This link joins the shoulder and elbow of a welding robot; 400 are needed a year. Take x from shoulder axis to elbow axis, 680 mm, and z = 0 at both reducers' output faces, positive outward.

The shoulder reducer offers a 160 mm rim, eight M12 threads and two holes for 10 mm pins on a 138 mm circle. The elbow's has a 128 mm rim, eight M10 and two such holes on 104 mm. The pins are pressed into the link. Both reducers are open to their oil at the middle, and an 80 × 3 mm O-ring seals each against the link. Peak torques are 2,400 and 1,500 N m.

Two shoulder buffers with M10 studs sit back to back, seats 48 mm apart, at radius 138 mm, −8° and z = −25; each takes 58 kN. Two elbow buffers, 30 mm high with M8 studs, stop a 36 mm wide lug at 129° and 211° about the elbow, radius 108 mm, z = −18. A 42.5 mm cable conduit must run from shoulder to elbow, protected. Dust and spatter surround it. The conduit's holder, 22 mm long, sits at x = 104, y = 0, z = 66 on one M6 screw, and an M5 screw at the middle of the shoulder hub takes the earth wire. To calibrate each joint, a gauge pin on the column or the forearm drops into a radial V notch 1 mm deep: at radius 138 mm, −8° and z = −46 about the shoulder, and at radius 112 mm, 170° and z = −34 about the elbow.

The link moves with the arm, so it should be light, yet stiff in bending and twist. A closed box does that, and a cored sand casting in A356-T6 makes it in one piece with room for the conduit inside. Mid-length it is 148 mm wide and 122 mm deep, with walls of about 9 mm. The outer side opens at both hubs to let the conduit in and out and to reach the screws.

Hub floors are 22 mm thick, and washer seats spread the screw load on the aluminium. Each hub has a 3 mm deep recess for the reducer's rim, reamed pin holes and an O-ring groove.

The shoulder stop sets the heaviest detail. Its lug is 58 × 48 mm at the root: 58 kN × 26 mm ÷ (58 × 48²/6) = 68 MPa nominal. Behind it the floor thickens to about 33 mm, with a cross rib from wall to wall. Both hub faces are milled in one set-up, which keeps the joint axes parallel.

The model, in CadQuery:

```python
"""Link arm."""

import math
import cadquery as cq

LINK_LENGTH = 680
RANGE = {"A1": (-185, 185), "A2": (-155, 35), "A3": (-120, 154), "A4": (-165, 165), "A5": (-140, 140)}
OVERRUN = 2  # degrees from the controller's limit to the hard stop
DRAFT = 1.5
STOCK = 3
LEAD_IN = 0.5
SEAT_ROOM = 0.25  # the reducers' seats are too wide to bore: they only guide, and two dowels centre each case and carrier
PITCH = {3: 0.5, 4: 0.7, 5: 0.8, 6: 1, 8: 1.25, 10: 1.5, 12: 1.75, 16: 2}  # ISO 261
CLEARANCE = {3: 3.4, 4: 4.5, 5: 5.5, 6: 6.6, 8: 9, 10: 11, 12: 13.5, 20: 22}  # ISO 273
WASHER = {8: 16, 10: 20, 12: 24}  # outside diameters, ISO 7089, hardened to 300 HV
MAIN_REDUCER = dict(carrier=160, out_circle=138, out_screw=12)
ELBOW_REDUCER = dict(carrier=128, out_circle=104, out_screw=10)
CARRIER_SCREWS = 8
BIG_DOWEL = 10
HUB_RING_D, HUB_GROOVE = 83, (2.3, 4)  # the O-ring between a carrier and its hub: mean diameter; depth, width
BUFFER_HEIGHT = 30
A2_STOP, A3_STOP = dict(buffer=40, thread=10, lug_half=24), dict(buffer=30, thread=8, lug_half=18)  # they take 260 J in 9 mm, and 65 J in 6 mm
NOTCH_DEPTH = 1
NOTCH_LENGTH = 6
HOLDER_WIDTH = 52
HOLDER_LENGTH = 22
SPIGOT_DEPTH = 3
LINK_Y = -92  # output faces of the A2 (shoulder) and A3 (elbow) reducers, on the robot's y axis, as are the stops' Y below; here z = LINK_Y - y
A2_STOP_R, A2_STOP_Y, A2_LUG_ANGLE, A2_LUG_WIDTH, A2_LUG_HEIGHT = 138, -67, -8, 48, 46
LINK_PARTING = 44
LINK_ROWS = [(-106, -106, 106, 1, 64, (4, 8)), (4, -106, 106, 1, 90, (4, 8)), (130, -84, 84, 12, 136, (5, 5)), (340, -74, 74, 26, 148, (6, 4)),
             (560, -68, 68, 14, 134, (5, 5)), (676, -77, 77, 1, 82, (4, 8)), (757, -77, 77, 1, 60, (4, 8))]
LINK_WALL, LINK_ROOM, LINK_FLOOR = 9, (60, 625), 22
LOWER_OPENING, UPPER_OPENING = [(0, 83), (84, 40)], [(LINK_LENGTH, 64), (596, 33)]  # circles on the x axis: x, radius
LINK_HUB_R, LINK_BLEND = (96, 73), 3
LINK_HOLDER_X, LINK_HOLDER_Z = 104, 66  # above this one holder the conduit lies free in the link arm, where it twists and takes up slack as A3 turns
LUG_SPUR_R, LUG_SPUR_Z, LUG_HEEL, LUG_BLEND = (70, 48), 1, 10, 6
LUG_BACKING = [(92, 0), (92, 34, 4), (108, 34, 8), (109, 54, 5), (137, 54, 5), (138, 34, 8), (176, 34, 30), (250, 22), (250, 0)]  # along, height
A3_STOP_R, A3_STOP_Y, A3_BLOCK_HEIGHT, A3_BLOCK_ANGLE, A3_BLOCK_BACK, A3_BLOCK_BEVEL = 108, -74, 34, 170, 140, 120
A3_GAUGE_R = 112


def polar(radius, angle):
    return radius * math.cos(math.radians(angle)), radius * math.sin(math.radians(angle))


def outline(points):
    """A polygon through (x, y) or (x, y, corner radius)."""
    face = cq.Face.makeFromWires(cq.Wire.makePolygon([cq.Vector(p[0], p[1], 0) for p in points], close=True))
    for x, y, *radius in points:
        if radius:
            corner = min(face.Vertices(), key=lambda v: (v.Center() - cq.Vector(x, y, 0)).Length)
            face = face.fillet2D(radius[0], [corner])
    return cq.Workplane(obj=face.outerWire()).toPending()


def plate(width, height, corner, x):
    return outline([(x + i * width / 2, j * height / 2, corner) for i, j in ((1, 1), (-1, 1), (-1, -1), (1, -1))])


def band(circles, grow=0):
    """The outline of a band that runs anticlockwise round two circles (x, radius) on the x axis."""
    (xa, ra), (xb, rb) = [(x, r + grow) for x, r in circles]
    way = math.copysign(1, xb - xa)
    c = (ra - rb) / abs(xb - xa)
    s = math.sqrt(1 - c * c)
    return (
        cq.Workplane()
        .moveTo(xa + way * ra * c, -way * ra * s)
        .lineTo(xb + way * rb * c, -way * rb * s)
        .threePointArc((xb + way * rb, 0), (xb + way * rb * c, way * rb * s))
        .lineTo(xa + way * ra * c, way * ra * s)
        .threePointArc((xa - way * ra, 0), (xa + way * ra * c, -way * ra * s))
        .close()
    )


def pad(sketch, start, end, draft=0, edge=0):
    """Extrudes a sketch between two heights; it narrows by the draft, and its far edge may be rounded."""
    solid = sketch.extrude(abs(end - start), taper=draft)
    if edge:
        solid = solid.faces(">Z").edges().fillet(edge)
    if end < start:
        solid = solid.mirror("XY")
    return solid.translate((0, 0, start))


def turned(profile, x):
    """Revolves a profile of (radius, height) about the upright axis at x."""
    return cq.Workplane("XZ", origin=(x, 0, 0)).polyline(profile).close().revolve(360, (0, 0, 0), (0, 1, 0))


def tapped(frame, d, depth):
    """The cutter for a blind thread; the core hole goes three pitches further."""
    core = round(d - PITCH[d] + 0.01, 1)
    thread = cq.Workplane().circle(d / 2).extrude(-depth)
    return thread.union(cq.Workplane().circle(core / 2).extrude(-depth - 3 * PITCH[d])).val().moved(frame)


def section(x, y0, y1, z0, z1, above, below, mid, slope):
    """A rounded outline across x, widest at mid, from where both halves lean in by slope."""
    y, half, edges = (y0 + y1) / 2, (y1 - y0) / 2, []
    for high, power in ((z1 - mid, above), (z0 - mid, below)):
        lean = slope * abs(high)
        turns = [k * math.pi / 400 for k in range(401)]
        rise = [math.sin(t) ** (2 / power) if 0 < k < 400 else 0 for k, t in enumerate(turns)]
        wide = [math.copysign(abs(math.cos(t)) ** (2 / power), math.cos(t)) for t in turns]
        fine = [cq.Vector(x, y + (half - lean * r) * w, mid + high * r) for w, r in zip(wide, rise)]
        run = [0]
        for a, b in zip(fine, fine[1:]):
            run.append(run[-1] + (b - a).Length)
        points = [fine[0]]
        for k in range(1, 16):
            s = run[-1] * k / 16
            i = sum(r <= s for r in run) - 1
            points.append(fine[i] + (fine[i + 1] - fine[i]) * ((s - run[i]) / (run[i + 1] - run[i])))
        points.append(fine[-1])
        ways = [cq.Vector(0, -lean, way * high).normalized() * (run[-1] / 16) for way in (1, -1)]
        edges.append(cq.Edge.makeSpline(points, tangents=ways, parameters=list(range(17)), scale=False))
    return cq.Wire.assembleEdges(edges)


def row_at(rows, x):
    """The row at x, on curves that pass through the given rows without overshooting them."""
    rates = [[(v - u) / (b[0] - a[0]) for u, v in zip(a, b)] for a, b in zip(rows, rows[1:])]
    between = [[2 * p * q / (p + q) if p * q > 0 else 0 for p, q in zip(a, b)] for a, b in zip(rates, rates[1:])]
    slopes = [rates[0], *between, rates[-1]]
    k = min(max(sum(r[0] <= x for r in rows) - 1, 0), len(rows) - 2)
    h = rows[k + 1][0] - rows[k][0]
    t = (x - rows[k][0]) / h
    return [(1 + 2 * t) * (1 - t) ** 2 * a + t * (1 - t) ** 2 * h * p + t * t * (3 - 2 * t) * b + t * t * (t - 1) * h * q
            for a, b, p, q in zip(rows[k], rows[k + 1], slopes[k], slopes[k + 1])]


def spread(first, last, count):
    return [first + (last - first) * k / (count - 1) for k in range(count)]


def stop_frame(origin, angle, side, back):
    """On a buffer's seat, which stands back from a lug's middle: x outward along the lug, the normal to that side."""
    return (
        cq.Location(origin)
        * cq.Location((0, 0, 0), (0, 0, 1), angle)
        * cq.Location((0, -side * back, 0))
        * cq.Location((0, 0, 0), (1, 0, 0), -90 * side)
    )


LINK_HUBS = [(0, MAIN_REDUCER), (LINK_LENGTH, ELBOW_REDUCER)]
A2_BUFFER_SEATS = [stop_frame((0, 0, LINK_Y - A2_STOP_Y), A2_LUG_ANGLE, side, -A2_STOP["lug_half"]) for side in (1, -1)]
A3_FREE = 180 - (RANGE["A3"][1] - RANGE["A3"][0]) / 2 - OVERRUN
A3_STOPS = [(A3_BLOCK_ANGLE + side * A3_FREE, side, A3_STOP["lug_half"] + BUFFER_HEIGHT) for side in (-1, 1)]
A3_BUFFER_SEATS = [stop_frame((LINK_LENGTH, 0, LINK_Y - A3_STOP_Y), *stop) for stop in A3_STOPS]
LUG_FLATS = [(0, A2_STOP_R, A2_LUG_ANGLE, A2_LUG_HEIGHT, 82), (LINK_LENGTH, A3_GAUGE_R, A3_BLOCK_ANGLE, A3_BLOCK_HEIGHT, 104)]


def link_loft(stations, wall=0):
    """Through rows at the stations (x, share of the row's width)."""
    sections = []
    for x, share in stations:
        _, y0, y1, z0, z1, outer, inner = row_at([(*row[:5], *row[5]) for row in LINK_ROWS], x)
        thin = 1 - 1.3 * (1 - share) ** 4
        z0, z1 = (LINK_PARTING + (z - LINK_PARTING) * thin for z in (z0 + wall, z1 - wall))
        sections.append(section(x, y0 * share + wall, y1 * share - wall, z0, z1, outer, inner, LINK_PARTING, math.tan(math.radians(DRAFT)) / max(share, 0.3)))
    return cq.Workplane(obj=cq.Solid.makeLoft(sections))


def buffer_lug():
    spur = pad(band(list(zip((0, A2_STOP_R), LUG_SPUR_R)), 2), LINK_FLOOR + 2, LUG_SPUR_Z, draft=8, edge=LINK_BLEND)
    lug = pad(plate(A2_LUG_WIDTH + LUG_HEEL, 2 * A2_STOP["lug_half"] + 0.1, 6, A2_STOP_R + LUG_HEEL / 2 + 0.5), LUG_SPUR_Z, -A2_LUG_HEIGHT - STOCK, draft=1)
    foot = cq.selectors.BoxSelector((A2_STOP_R - 30, -30, LUG_SPUR_Z - 1), (A2_STOP_R + 40, 30, LUG_SPUR_Z + 1), boundingbox=True)
    return spur.union(lug).edges(foot).fillet(LUG_BLEND)


def link_body():
    low, high = LINK_ROWS[0][2], LINK_ROWS[-1][2]
    quarter = [polar(1, a) for a in spread(9, 90, 8)]
    stations = [*[(-low * c, s) for c, s in quarter], *[(x, 1) for x in spread(0, LINK_LENGTH, 30)[1:-1]], *[(LINK_LENGTH + high * c, s) for c, s in quarter[::-1]]]
    body = link_loft(stations)
    for (x, _), radius in zip(LINK_HUBS, LINK_HUB_R):
        hub = turned([(0, -SPIGOT_DEPTH - STOCK), (radius - 1, -SPIGOT_DEPTH - STOCK), (radius, LINK_FLOOR - 2), (0, LINK_FLOOR - 2)], x)
        body = (
            body.union(hub)
            .edges()
            .filter(lambda e: e.geomType() != "LINE" and abs(e.Center().x - x) < 2 * radius and -SPIGOT_DEPTH < e.Center().z < LINK_FLOOR)
            .fillet(LINK_BLEND)
        )
    body = body.union(buffer_lug().rotate((0, 0, 0), (0, 0, 1), A2_LUG_ANGLE))

    half = A3_STOP["buffer"] / 2 + 1
    block = [seat * cq.Location((A3_STOP_R + way * half, 0, 0.7)) for seat, ways in zip(A3_BUFFER_SEATS, ((-1, 1), (1, -1))) for way in ways]
    back = [cq.Location((LINK_LENGTH, 0, 0), (0, 0, 1), A3_BLOCK_ANGLE) * cq.Location((A3_BLOCK_BACK, y, 0)) for y in (-26, 26)]
    points = [place.toTuple()[0] for place in (*block[:2], *back, *block[2:])]
    body = body.union(pad(outline([(p[0], p[1], 4) for p in points]), LINK_PARTING - 4, -A3_BLOCK_HEIGHT - STOCK, draft=1))
    bevel = [(A3_BLOCK_BEVEL + out, down - A3_BLOCK_HEIGHT) for out, down in ((-8, -4), (30, -4), (30, 15))]  # clears the forearm's housing, which swings past
    return body.cut(turned(bevel, LINK_LENGTH))


def link_room(top=LINK_ROWS[3][4] + 10):
    room = link_loft([(x, 1) for x in spread(*LINK_ROOM, 18)], LINK_WALL)
    for (x, _), radius in zip(LINK_HUBS, LINK_HUB_R):  # the hubs' floors stay
        room = room.cut(cq.Workplane(origin=(x, 0, -1)).circle(radius).extrude(LINK_FLOOR + 1))
    for opening in (LOWER_OPENING, UPPER_OPENING):
        room = room.union(pad(band(opening, 3), top, LINK_FLOOR, draft=DRAFT, edge=3))
    room = room.cut(pad(outline(LUG_BACKING), -LINK_ROWS[0][2], LINK_ROWS[0][2]).rotate((0, 0, 0), (1, 0, 0), 90))
    return room.cut(pad(plate(HOLDER_LENGTH + 6, HOLDER_WIDTH - 4, 6, LINK_HOLDER_X), 0, LINK_HOLDER_Z, draft=2))  # the conduit holder's pedestal


link = link_body().cut(link_room())

# The hubs' faces, with the carriers' seats and the O-ring grooves
deep, wide = HUB_GROOVE
for (x, reducer), radius in zip(LINK_HUBS, LINK_HUB_R):
    seat_r = (reducer["carrier"] + SEAT_ROOM) / 2
    link = link.cut(turned([
        (0, -SPIGOT_DEPTH - STOCK - 1),
        (radius + 2, -SPIGOT_DEPTH - STOCK - 1),
        (radius + 2, -SPIGOT_DEPTH),
        (seat_r + LEAD_IN, -SPIGOT_DEPTH),
        (seat_r, -SPIGOT_DEPTH + LEAD_IN),
        (seat_r, 0),
        ((HUB_RING_D + wide) / 2, 0),
        ((HUB_RING_D + wide) / 2, deep),
        ((HUB_RING_D - wide) / 2, deep),
        ((HUB_RING_D - wide) / 2, 0),
        (0, 0),
    ], x))

# The lugs' flats, each with a V notch of 90 degrees
for x, radius, angle, height, diameter in LUG_FLATS:
    place = cq.Location((x, 0, -height), (0, 0, 1), angle) * cq.Location((radius, 0, 0))
    flat = cq.Workplane().circle(diameter / 2).extrude(-STOCK)
    notch = pad(cq.Workplane().slot2D(NOTCH_LENGTH + 4 * NOTCH_DEPTH, 4 * NOTCH_DEPTH), -NOTCH_DEPTH, NOTCH_DEPTH - 0.02, draft=45)
    link = link.cut(flat.val().moved(place)).cut(notch.val().moved(place))

# The carriers' screws and dowels
for x, reducer in LINK_HUBS:
    circle_r, screw = reducer["out_circle"] / 2, reducer["out_screw"]
    first = 180 / CARRIER_SCREWS
    link = (
        link
        .cut(cq.Workplane(origin=(x, 0, 0)).polarArray(circle_r, first, 360, CARRIER_SCREWS).circle(CLEARANCE[screw] / 2).extrude(LINK_FLOOR + 4))
        .cut(cq.Workplane(origin=(x, 0, LINK_FLOOR + 4)).polarArray(circle_r, first, 360, CARRIER_SCREWS).circle((WASHER[screw] + 1) / 2).extrude(-7))
        .cut(cq.Workplane(origin=(x, 0, 0)).pushPoints([(circle_r, 0), (-circle_r, 0)]).circle(BIG_DOWEL / 2).extrude(BIG_DOWEL + 1))
    )

# The earth screw with its flat, the conduit holder's screw and the buffers' threads
link = link.cut(cq.Workplane(origin=(0, 0, LINK_FLOOR - 1)).circle((WASHER[MAIN_REDUCER["out_screw"]] + 1) / 2).extrude(1))
link = link.cut(tapped(cq.Location((0, 0, LINK_FLOOR - 1)), 5, 10))
link = link.cut(tapped(cq.Location((LINK_HOLDER_X, 0, LINK_HOLDER_Z)), 6, 14))
for seats, radius, stop in ((A2_BUFFER_SEATS, A2_STOP_R, A2_STOP), (A3_BUFFER_SEATS, A3_STOP_R, A3_STOP)):
    for seat in seats:
        link = link.cut(tapped(seat * cq.Location((radius, 0, 0)), stop["thread"], 14.5))

result = link
```
